Each arm of a research drone is a carbon tube held by two split clamps on the body's bottom plate. This part is the lower half of a clamp. Heights are from the tube's axis.

- Tube: 25 mm outside, 2 mm wall.
- Plate: 2 mm thick, top face 20 mm below the axis, with 4.5 mm holes 17 mm either side of it.
- Upper half: starts 0.5 mm above the axis. Its ears have 4.5 mm holes, also at 17 mm, and end 11 mm above the axis. Leave a 1 mm gap between the halves.
- The tube's end has a notch underneath, 4.1 mm wide, whose round end is centred on the inner clamp. That clamp must stop the tube there and keep it from turning. One design serves both clamps.
- Load: up to 860 N from the tube toward the plate, lasting and shaking. In hovering it is about 380 N.
- Outdoor use.
- 160 a year.

The load lasts and the screws must stay tight, so I choose 6061-T6, milled from flat bar and anodised. The block is 42 mm wide, 19.5 mm high and 12 mm along the tube.

Both M4 holes are tapped right through. An M4 x 8 from below enters 6 mm, and an M4 x 20 from above enters 8.5 mm, so 5 mm stays free between their ends. Nothing else locks them against the shaking, so all four screws get medium thread lock. The tube's seat leaves 2.5 mm of metal beside each thread.

An arch 22 mm wide and 3.5 mm high in the underside leaves two feet at the screws, so the part can't rock on its middle. The web under the tube is then 4 mm thick. Taken as a flat beam over the arch, less the dowel's hole, it sees 111 MPa at 860 N, under half of yield. The load shakes, so fatigue counts too. Between 380 and 860 N the stress swings 31 MPa either side of 80, and the edge of the dowel's hole raises that swing about 1.8 times, to 56 MPa. Over such a mean 6061-T6 bears about 97 x (1 - 80/310) = 72 MPa for 500 million swings, so the web lasts.

A reamed 3.98 mm hole through the web grips a 4 x 10 dowel. Set flush with the plate, the dowel stands 2.5 mm into the seat, enough to pass the tube's 2 mm wall.

The part in CadQuery (millimetres):

```python
"""Arm saddle. Lower half of a tube clamp; the tube runs along z through the origin, and the plate lies at -y."""

import cadquery as cq

SIDES = (-1, 1)
PIN_SEAT = 3.98
LEAD_IN = 0.5
SPLIT = 1  # gap that the screws of a split clamp draw on
BODY_GAP = 40  # twice the height of the tube's axis above the plate
ARM_D = 25
CLAMP_L, CLAMP_W, CLAMP_PITCH, CLAMP_H = 12, 42, 34, (BODY_GAP - SPLIT) / 2
CLAMP_ARCH_W = 22
CLAMP_ARCH_H = 3.5

plate = cq.Workplane("XY", origin=(0, -BODY_GAP / 2, 0))
arch = plate.slot2D(CLAMP_ARCH_W, 2 * CLAMP_ARCH_H).extrude(CLAMP_L, both=True)
tube = cq.Workplane("XY").circle(ARM_D / 2).extrude(CLAMP_L, both=True)

saddle = (
    plate.box(CLAMP_W, CLAMP_H, CLAMP_L, centered=(True, False, True))
    .cut(arch)
    .cut(tube)
    .edges("|Z and (<Y or >Y)")
    .fillet(LEAD_IN)
)
saddle = (
    saddle.copyWorkplane(cq.Workplane("ZX"))
    .pushPoints([(0, s * CLAMP_PITCH / 2) for s in SIDES])
    .hole(4)  # tapped M4
)
saddle = (
    saddle.copyWorkplane(cq.Workplane("ZX"))
    .pushPoints([(0, 0)])
    .hole(PIN_SEAT)  # for the dowel, which only the inner clamp gets
)

result = saddle
```
